Under a robot's turning column, this part strikes an upright lever that ends the column's rotation. Measured from the column's machined underside, it sits in a 50 mm bore, 60 mm deep, with an M12 thread 19 mm deep in the bore's floor; the lever's upper end hangs about 38 mm below that face when it leans 24° at full stroke, where it presses square to its own flank with about 87 kN, centred 62 mm below the face. It must come out easily after a crash, works in dusty indoor air, and 600 are needed a year.

The bore should take the blow and the thread only keep the part in place. So it is a plain pin, 49.8 mm in diameter, 60 mm in the bore and 72 mm out. The 0.2 mm of play lets it slide out. One long M12 screw passes through it, its head sunk in an 18 mm deep counterbore, clear of the lever.

The last 20 mm taper from 49.8 to 32 mm. That is a 24° flank, which lies along the lever at full stroke instead of hitting it with an edge.

The sideways part of the force is 87 × cos 24° = 80 kN. At 62 mm it bends the pin with at most 5.0 kNm, or about 410 MPa over a section modulus of 12,060 mm³. Mild steel would yield. Tempered 42CrMo4 of this size yields at about 650 MPa. Every surface is round, so it is turned and drilled from bar, then blackened.

The part in build123d (millimetres):

```python
"""Stop pin, drawn upside down: z = 0 is the column's underside, and z runs down, out of the bore."""

import math
from build123d import *

CLEAR = {3: 3.4, 4: 4.5, 5: 5.5, 6: 6.6, 8: 9, 10: 11, 12: 13.5, 16: 17.5, 20: 22}  # ISO 273
LEAD_IN = 0.5
STOP_PIN_D = 50
STOP_PIN_OUT = 72
STOP_PIN_SUNK = 60
STOP_PIN_NOSE = (32, 20)  # end diameter and length of the cone that lies flat on the lever at full stroke


def area(corners):
    return sum(a[0] * b[1] - b[0] * a[1] for a, b in zip(corners, [*corners[1:], corners[0]])) / 2


def outline(corners):
    """Sketch through corners (x, y) or (x, y, radius)."""
    corners = corners if area(corners) > 0 else corners[::-1]
    with BuildSketch() as sketch:
        Polygon(*[c[:2] for c in corners], align=None)
        for radius in dict.fromkeys(c[2] for c in corners if len(c) == 3 and c[2]):
            fillet([v for v in sketch.vertices() if any(c[2:] == (radius,) and math.dist((v.X, v.Y), c[:2]) < 1e-6 for c in corners)], radius)
    return sketch.sketch


def broken(profile, edge=LEAD_IN):
    """A turned profile with a chamfer on each square outside corner."""
    profile, out = profile if area(profile) > 0 else profile[::-1], []
    for before, here, after in zip([profile[-1], *profile], profile, [*profile[1:], profile[0]]):
        a, b = Vector(here) - Vector(before), Vector(after) - Vector(here)
        size = min(edge, round(min(a.length, b.length) / 3, 1))
        if here[0] and size and a.normalized().cross(b.normalized()).Z > 0.99:
            out += [tuple(Vector(here) + step.normalized() * size)[:2] for step in (-a, b)]
        else:
            out.append(here)
    return out


def steps(start, *lengths):
    """Profile along a shaft or bore from z = start; each length is (diameter, z where it ends)."""
    out = []
    for d, end in lengths:
        out += [(d / 2, start), (d / 2, end)]
        start = end
    return out


def turn(profile, on=Plane.XY, mode=Mode.ADD):
    """Revolves (radius, z) corners about the plane's normal."""
    revolve(Plane(on.origin, on.x_dir, -on.y_dir) * outline(profile), Axis(on.origin, on.z_dir), mode=mode)


STOP_PIN = [*steps(-STOP_PIN_SUNK, (STOP_PIN_D - 0.2, STOP_PIN_OUT - STOP_PIN_NOSE[1])), (STOP_PIN_NOSE[0] / 2, STOP_PIN_OUT),
            *steps(STOP_PIN_OUT, (20, STOP_PIN_OUT - 18), (CLEAR[12], -STOP_PIN_SUNK))]

with BuildPart() as pin:
    turn(broken(STOP_PIN))

result = pin.part
```
